- Guides a sliding boom where it leaves the outer one; one on each of the four sides.
- Outer boom: 70 mm square opening, 5 mm wall, inside faces flat over 60 mm. Inner boom: 65 mm square, painted, faces flat over 45 mm. This leaves 2.5 mm a side. Both are stock tubes and vary.
- Retainer: a steel clip 40 mm wide, screwed to the outside. It closes across the opening's edge, 3 mm in front of the tube's end.
- Travel 1,220 mm at 150 mm/s, both ways.
- Worst force: 7.7 kN on one side, with the boom stalled.
- No grease, because grain dust sticks to it. -25 to 50 °C.
- Must be replaceable without taking the booms apart. 160 a year.

Dry sliding on paint with dust about suits acetal, which also mills cleanly to a thin, even thickness. At 160 a year, milling from sheet needs no mould.

The pad is 60 mm long, 58 mm wide and 2.25 mm thick, which leaves 0.25 mm a side in the nominal gap. Since the tubes vary, its sliding face is milled to suit each pair. Skimming a 2.25 mm pad would suit only a narrower gap, so a pad for a wider one is left thicker when it is milled from the sheet. Spread over the inner boom's flat, the stalled load gives a mean of 7,700 N ÷ (60 × 45 mm²) = 2.9 MPa. But the boom bends under it and bears on the pad's front edge. If the front 10 mm carries it all, the mean there is 7,700 N ÷ (10 × 45 mm²) = 17 MPa, and the peak at the edge about twice that, 34 MPa. Acetal yields at about 65 MPa, so the pad holds.

Friction would drag a plain strip out or in. So the front end has a lip, 3 mm thick, that stands 3 mm up over the end of the outer tube. The clip shuts it in, and the pad can't move either way. Two ears flank the clip with 0.3 mm of play each and stop sideways creep. Small round reliefs clear the notch's inner corners.

With the clip off, the pad pulls out forwards.

The part in CadQuery (millimetres):

```python
"""Mouth pad. Its lip is shut in between the end of the outer boom and the clip; an ear on each side of the clip centres it."""

import cadquery as cq

PAD_L = 60
PAD_T = 2.25
MOUTH_PAD_W, PAD_LIP, PAD_EAR, PAD_NOTCH, PAD_RELIEF = 58, 3, 3, 40.6, 2

pad = cq.Workplane("XY").box(PAD_L, MOUTH_PAD_W, PAD_T, centered=(False, True, False))

x_ear = -PAD_LIP - PAD_EAR
y_side = MOUTH_PAD_W / 2
y_notch = PAD_NOTCH / 2

lip = (
    cq.Workplane("XY")
    .moveTo(0, -y_side)
    .lineTo(0, y_side)
    .lineTo(x_ear, y_side)
    .lineTo(x_ear, y_notch)
    .lineTo(-PAD_LIP, y_notch)
    .threePointArc(
        (-PAD_LIP + PAD_RELIEF, y_notch - PAD_RELIEF),
        (-PAD_LIP, y_notch - 2 * PAD_RELIEF),
    )
    .lineTo(-PAD_LIP, -y_notch + 2 * PAD_RELIEF)
    .threePointArc(
        (-PAD_LIP + PAD_RELIEF, -y_notch + PAD_RELIEF),
        (-PAD_LIP, -y_notch),
    )
    .lineTo(x_ear, -y_notch)
    .lineTo(x_ear, -y_side)
    .close()
    .extrude(PAD_T + PAD_LIP)
)

result = pad.union(lip)
```
